An installer must be able to read a control transformer's ratings and lead colours once it is screwed into a control box: 480 V on black and black/red, 24 V and 75 VA on blue and yellow. Please design the carrier for this text.

The place for it is the upper right edge of the iron core, where top and side face meet in a 0.5 mm radius. Take that corner as the datum. Both faces are 28.5 mm deep and consist of varnished sheet edges. The top is flat for 35 mm inward, up to a groove. The side is 63.5 mm high and is crossed by a weld notch, 1.5 mm deep, from 9.9 to 15.5 mm below the top.

The windings inside run at about 115 °C, so the core is hot for years. Nothing rubs on the text, and it bears no load. Volume is 50,000 a year.

The text has to stay on a hot, varnished core and be legible from above and from the side. A self-adhesive polyester film does both when it is laid over the edge. It is cut on a steel-rule die as a plain strip and rolled over the corner.

The film is 0.1 mm thick, thin enough to follow the core's 0.5 mm radius. It is 25.4 mm wide on a core 28.5 mm deep, which leaves about 1.5 mm at each side for placing it, so no edge hangs over the stack where it could be caught.

On top it lies flat for 15 mm, well clear of the groove. Down the side it runs for 35 mm. It bridges the weld notch there, with about 9 mm stuck down above the notch and 20 mm below, so the lower part gives an even ground for print.

The four corners are rounded to 3 mm, because a sharp corner is where a film starts to peel.

CAD program (CadQuery, mm):

```python
"""Label, as laid on the core. The origin is on the core's top face at half its depth, 15.5 mm inward from the side face; x points to that side, z up."""

import cadquery as cq

CORE_R = 0.5
LABEL_T, LABEL_W, LABEL_R = 0.1, 25.4, 3
LABEL_PATH = [15, (-90, CORE_R), 35]


def bent_section(path, t):
    """The section of a strip that starts along +x with its underside at the origin."""
    top, (_, bend_r), drop = path
    return (
        cq.Workplane("XZ")
        .lineTo(top, 0)
        .tangentArcPoint((bend_r, -bend_r))
        .line(0, -drop)
        .line(t, 0)
        .line(0, drop)
        .tangentArcPoint((-bend_r - t, bend_r + t))
        .lineTo(0, t)
        .close()
    )


label = (
    bent_section(LABEL_PATH, LABEL_T)
    .extrude(LABEL_W / 2, both=True)
    .edges("(|Z and <X) or (|X and <Z)")
    .fillet(LABEL_R)
)

result = label
```
